Background: in a steering servo this wheel takes the motor's drive and passes it to the steel pinion on which it is fixed. Heights are from the free end of that pinion's hub.

Requirements:
- Hub: the turned-down teeth of a 19-tooth, module 0.3 pinion, 5.45 mm over their tips and 4.95 at their roots. It is 0.8 mm long and ends at a shoulder.
- Motor pinion: 10 teeth, module 0.3, 20 degrees, shift +0.35, axis 5.85 mm away, reaching from -0.8 to 1.0 mm.
- Reduction of 2.9.
- Torque of 46 mN m at stall, both ways; 8,600 rpm, greased.
- Room: another wheel turns at -0.2 mm, a pinion beside it leaves a radius of 5.2 mm, and the top cover's side wall leaves 4.8 mm.
- The mesh must keep some backlash once the wheel is fixed.
- 20,000 a year.

With a 10-tooth driver, a reduction of 2.9 gives 29 teeth. The axes are at the standard distance, so the driver's shift of +0.35 is answered with -0.35. The tip diameter is 9.09 mm.

The wheel is brass, turned from bar, reamed and hobbed. It is 0.8 mm thick, the full length of the hub.

The bore is 5.4 mm, 0.05 under the hub. The steel teeth bite into the softer brass like a knurl and carry the torque: 46 / 2.7 = 17 N at the bore. A 0.2 chamfer starts the press.

Only 1.17 mm of metal lies between bore and tooth roots, so the rim grows by about 0.02 on the radius when pressed on. That would use up 2 x 0.02 x tan 20 = 0.015 of backlash. The teeth are therefore cut 0.03 thin.

The part in CadQuery (millimetres):

```python
"""First wheel."""

import math
import cadquery as cq

SMALL_LEAD_IN = 0.2
BACKLASH = 0.01  # taken off each gear's teeth
STRETCH = 0.02  # more off those of wheel 1, whose thin rim grows as it is pressed on
PRESSURE_ANGLE = 20
MODULE = 0.3  # the finest hob; all five meshes share it
TEETH = 29
SHIFT = -0.35
WHEEL_LOW = 22.4
WHEEL_HIGH = 23.2
HUB = 5.4
PRESSURE = math.radians(PRESSURE_ANGLE)
TIP_D = MODULE * (TEETH + 2 + 2 * SHIFT)
BASE_R = MODULE * TEETH / 2 * math.cos(PRESSURE)


def polar(radius, angle):
    return radius * math.cos(math.radians(angle)), radius * math.sin(math.radians(angle))


def involute(angle):
    return math.tan(angle) - angle


def half_tooth(radius):
    """Half the angle that a tooth takes at that radius."""
    roll = math.acos(min(1, BASE_R / radius))
    tooth = MODULE * (math.pi / 2 + 2 * SHIFT * math.tan(PRESSURE)) - BACKLASH - STRETCH
    return math.degrees(tooth / (MODULE * TEETH) + involute(PRESSURE) - involute(roll))


def gear_outline():
    """The outline of an involute gear whose first tooth points along +X."""
    tip = TIP_D / 2
    root = tip - 2.25 * MODULE
    start = BASE_R
    halfway = 0.6 * start + 0.4 * tip
    pitch = 360 / TEETH

    def flank_point(radius, side, tooth):
        return polar(radius, tooth * pitch + side * half_tooth(radius))

    outline = cq.Workplane("XY").moveTo(*flank_point(root, 1, -1))
    for tooth in range(TEETH):
        outline = (
            outline.lineTo(*flank_point(root, -1, tooth))
            .lineTo(*flank_point(start, -1, tooth))
            .threePointArc(flank_point(halfway, -1, tooth), flank_point(tip, -1, tooth))
            .threePointArc(polar(tip, tooth * pitch), flank_point(tip, 1, tooth))
            .threePointArc(flank_point(halfway, 1, tooth), flank_point(start, 1, tooth))
            .lineTo(*flank_point(root, 1, tooth))
        )
    return outline.close()


# A plain spur gear; its bore is chamfered on top, the side that is pressed on first.
result = (
    gear_outline()
    .extrude(WHEEL_HIGH - WHEEL_LOW)
    .faces(">Z")
    .workplane(origin=(0, 0, 0))
    .cskHole(HUB, HUB + 2 * SMALL_LEAD_IN, 90)
)
```
